- Joins the two halves of a large flat ring on an underwater robot. It must come off so that the ring can open round a chain, and go back in the same position.
- The ring is 12 mm aluminium plate, with a 1 mm gap between the halves. One ring runs from radius 395 to 460 mm, another from 415 to 490 mm; one part should serve both. The ring halves can be drilled to suit.
- On the smaller ring, foam begins at radius 442 mm. Posts of 16 mm stand at radius 418 mm, 15 degrees either side of the gap.
- Load: a pull of 1 kN across the gap, on a line 95 mm above the smaller ring's mid-plane, or 28 mm below the larger one's. The part lies on top of the smaller ring, and under the larger one.
- Sea water to 30 m.
- 8 a year.

The pull itself is small, but its line lies 83 mm above the middle of a 12 mm plate on top of the ring, so bending decides. I make the plate a sector from radius 399 to 437 mm, which clears the foam by 5 mm. On the larger ring it sits 34 mm further out, from 433 to 471 mm at the gap, and the pull's lever is only 16 mm. Through a screw hole the section is 29 x 12 mm, and 83 N m gives 83,000/696 = 119 MPa, half the yield of 6061-T6.

Two M8 screws hold each half, at 3 and 8.5 degrees from the gap. Between them sit two 8 mm dowels, at 5.75 degrees and on the plate's radii of 407 and 429 mm, pressed into the plate and free to slip out of the ring. The dowels bring the halves back to the same place, while the screws only clamp. One dowel in each half isn't enough: a ring's two plates can then swing like the links of a parallelogram, and the halves slide up to 2 mm either way along the split before the screws meet the sides of their 9 mm holes. With two, 22 mm apart, and holes in the ring 0.05 mm wider than the dowels, the slide is 0.05/22 x 84, about 0.2 mm either way. The ring's holes are reamed through the plate's, with the halves set and the screws tight, and then opened by the 0.05 mm, so that all the dowels enter; each plate is marked with its place. Through both dowel holes the section is 22 x 12 mm, and even the whole 83 N m gives 83,000/528 = 157 MPa, about two thirds of the yield.

The plate ends at 10.5 degrees, short of the posts. It is laser-cut and drilled, with the dowel holes reamed to 8 H7 and R4 corners, then tumbled and anodised.

The model, in build123d:

```python
"""Splice plate, as it lies on the smaller ring: the origin is on the ring's axis, level with its top face; x runs out through the gap, z up."""

import math
from build123d import *

CLEAR = {2.5: 2.9, 3: 3.4, 4: 4.5, 5: 5.5, 6: 6.6, 8: 9}
RING_T = 12
SPLICE_R, SPLICE_W, SPLICE_SPAN = 418, 38, 10.5
SPLICE_SCREWS = (3, 8.5)
SPLICE_DOWEL, SPLICE_DOWELS_R = 5.75, (407, 429)  # two in each half, so that the plates can't swing
SPLICE_DOWEL_D = 8


def polar(r, angle):
    return r * math.cos(math.radians(angle)), r * math.sin(math.radians(angle))


def sector(r0, r1, a0, a1):
    with BuildSketch() as part:
        with BuildLine():
            ThreePointArc(polar(r1, a0), polar(r1, (a0 + a1) / 2), polar(r1, a1))
            Line(polar(r1, a1), polar(r0, a1))
            ThreePointArc(polar(r0, a1), polar(r0, (a0 + a1) / 2), polar(r0, a0))
            Line(polar(r0, a0), polar(r1, a0))
        make_face()
    return part.sketch


SPLICE_SCREW_HOLES = [polar(SPLICE_R, side * a) for side in (-1, 1) for a in SPLICE_SCREWS]
SPLICE_DOWEL_HOLES = [polar(r, side * SPLICE_DOWEL) for side in (-1, 1) for r in SPLICE_DOWELS_R]


def splice_outline():
    with BuildSketch() as plate:
        add(sector(SPLICE_R - SPLICE_W / 2, SPLICE_R + SPLICE_W / 2, -SPLICE_SPAN, SPLICE_SPAN))
        fillet(plate.vertices(), 4)
    return plate.sketch


with BuildPart() as plate:
    extrude(splice_outline(), RING_T, dir=(0, 0, 1))
    with Locations(*SPLICE_SCREW_HOLES):
        Hole(CLEAR[8] / 2)
    with Locations(*SPLICE_DOWEL_HOLES):
        Hole(SPLICE_DOWEL_D / 2)

result = plate.part
```
